- Seals a roller-brush housing to the floor and guides litter up into the brush. 4,000 a year; worn ones are changed by hand.
- Datum: floor z 0, y rearward from the drive axle, x from the centre. The housing rides on rollers at constant height.
- Housing rim: lower edge at z 10, wall 3 mm, with an outside bead 1.5 mm high and 0.8 mm proud. In plan: x ±154 for y 24 to 68, then x -212 to +172 for y 68 to 142. The front wall at y 24 is cut away up to z 18, and the face at x 172 has no bead.
- Brush: axis at y 105, z 30; bristle radius 32 mm. It sweeps rearward along the floor and throws litter forward overhead.
- Litter up to 15 mm high enters from the front, which must stay open.
- A tray passes up through x ±151, y 29 to 71.5. Its snap barbs, at y 42 to 58, reach x ±151.8 and spring in as they pass.
- A steel plate lies flat on the housing's face at x 172. A bearing's flange stands on the face at x -212 and reaches down to z 13.3. Roller lugs stand at x ±154, just behind y 142.

A part that rubs on carpet and is changed by hand should need no screws. This one is an EPDM channel that snaps over the rim's bead. Its groove is 2.8 mm wide on a 3 mm wall, so it grips wherever it has both legs.

Lips 1.6 mm thick at the root hang from the channel along the sides and end 0.5 mm above the floor. They bend over carpet and keep the suction at the front, where the way in is open between x ±151. Beyond x ±154 the channel crosses the front at y 68, 8 mm above the floor, so only lower litter gets in there.

At the back a lip would let litter collect behind the brush. There the rubber forms a ramp. Its edge starts 1.3 mm above the floor, and its face passes the bristles at 1.3 mm, so litter is swept up it and over.

The channel's inner leg is cut away where the tray passes. The outside is trimmed flush at the steel plate and notched at the roller lugs. Compression moulding suits this, as the soft rubber strips off the groove's undercut.

Three lengths are left with one leg and no grip: 39 mm on each side at the front, where the tray's barbs also rub, and 74 mm along the steel plate. With the snap alone, carpet can drag them off the rim. So at each fitting these 152 mm are stuck to the rim's lower edge, over the groove's full 2.8 mm, with a weatherstrip adhesive for EPDM, and the tray stays out until it has set. A worn apron still peels off by hand.

The model, in CadQuery:

```python
"""Hood apron. A rubber channel on the rim, open to the front. Lips shut its sides; the brush sweeps litter up the ramp at its back and throws it overhead into the tray. Where the channel has only one leg, it is glued to the rim."""

import math
import cadquery as cq

WALL = 3
CORNER_R = WALL / 2
SHEET = 1.9
BARB = 0.8
BRUSH_Y = 105
DRIVE_X, IDLER_X = 169, -207  # inner faces of the two bearings
TROUGH = (IDLER_X - SHEET - WALL, DRIVE_X + WALL)
HOOD_X, HOOD_Y, HOOD_RIM, HOOD_TOP, TROUGH_HALF = 154, 24, 10, 66, 37
RIM_BEAD, APRON_GAP, APRON_TOP, APRON_CHANNEL = 1.5, 0.5, 8, 5.2
RAMP_TIP = (BRUSH_Y + 17.5, APRON_GAP + 0.8)

(right, left), (y, z), jaw = TROUGH, RAMP_TIP, BRUSH_Y + TROUGH_HALF - WALL - 1.7
front, back = BRUSH_Y - TROUGH_HALF, BRUSH_Y + TROUGH_HALF


def block(xs, ys, zs):
    return cq.Workplane("XY", origin=(xs[0], ys[0], zs[0])).box(
        xs[1] - xs[0], ys[1] - ys[0], zs[1] - zs[0], centered=False
    )


def hood_plan(z, height, inset=0):
    """The outside of the brush housing's rim, set in by inset and extruded from z."""
    x, x0, x1 = HOOD_X - inset, right + inset, left - inset
    y0, y1, y2 = HOOD_Y + inset, front + inset, back - inset
    points = [(x, y0), (x, y1), (x1, y1), (x1, y2), (x0, y2), (x0, y1), (-x, y1), (-x, y0)]
    return cq.Workplane("XY", origin=(0, 0, z)).polyline(points).close().extrude(height)


def lip(x, y0, y1, draft=2):
    """A lip that hangs from the channel and narrows downwards."""
    depth = APRON_TOP - APRON_GAP
    narrowing = 2 * depth * math.tan(math.radians(draft))
    return (
        cq.Workplane("XY", origin=(x, (y0 + y1) / 2, APRON_GAP))
        .rect(1.6 - narrowing, y1 - y0 - narrowing)
        .workplane(offset=depth)
        .rect(1.6, y1 - y0)
        .loft(ruled=True)
    )


apron = hood_plan(APRON_TOP, APRON_CHANNEL, -2.4).cut(hood_plan(APRON_TOP, 6, WALL + 1.7))

for x, y0, y1 in (
    (right + 1.2, front, back),
    (left - 1.2, front, back),
    (HOOD_X - 1.2, HOOD_Y + 6, front),
    (1.2 - HOOD_X, HOOD_Y + 6, front),
):
    apron = apron.union(lip(x, y0, y1))

ramp = (
    cq.Workplane("YZ", origin=(right + 5, 0, 0))
    .polyline([(y, z), (y + 0.6, APRON_GAP), (jaw - 3.5, APRON_TOP), (jaw, APRON_TOP), (jaw, APRON_TOP + APRON_CHANNEL)])
    .close()
    .extrude(left - right - 10)
)
apron = apron.union(ramp)

# groove for the rim and its bead
for high, inset in ((4, 0), (RIM_BEAD, -BARB)):
    outside = (
        hood_plan(HOOD_RIM, high, inset)
        .edges("|Z").edges(">>Y[1]").edges("not (<X or >X)")
        .fillet(CORNER_R + inset)
    )
    inside = hood_plan(HOOD_RIM, high, WALL - 0.2).edges("|Z and (<X or >X)").fillet(CORNER_R + 0.2)
    apron = apron.cut(outside.cut(inside))

apron = apron.cut(
    block((WALL - 0.2 - HOOD_X, HOOD_X - WALL + 0.2), (HOOD_Y, BRUSH_Y), (APRON_TOP, HOOD_TOP))
)  # way of the tray

# open front; the motor plate stands at the left end
apron = apron.intersect(block((right - 5, left), (HOOD_Y + 5, back + 5), (0, HOOD_TOP)))

# and here the rollers' lugs
lugs = (
    cq.Workplane("XY", origin=(0, 0, HOOD_RIM))
    .pushPoints([(HOOD_X - WALL / 2, back + 2), (WALL / 2 - HOOD_X, back + 2)])
    .rect(WALL + 2 * CORNER_R, 6)
    .extrude(4)
)
result = apron.cut(lugs)
```
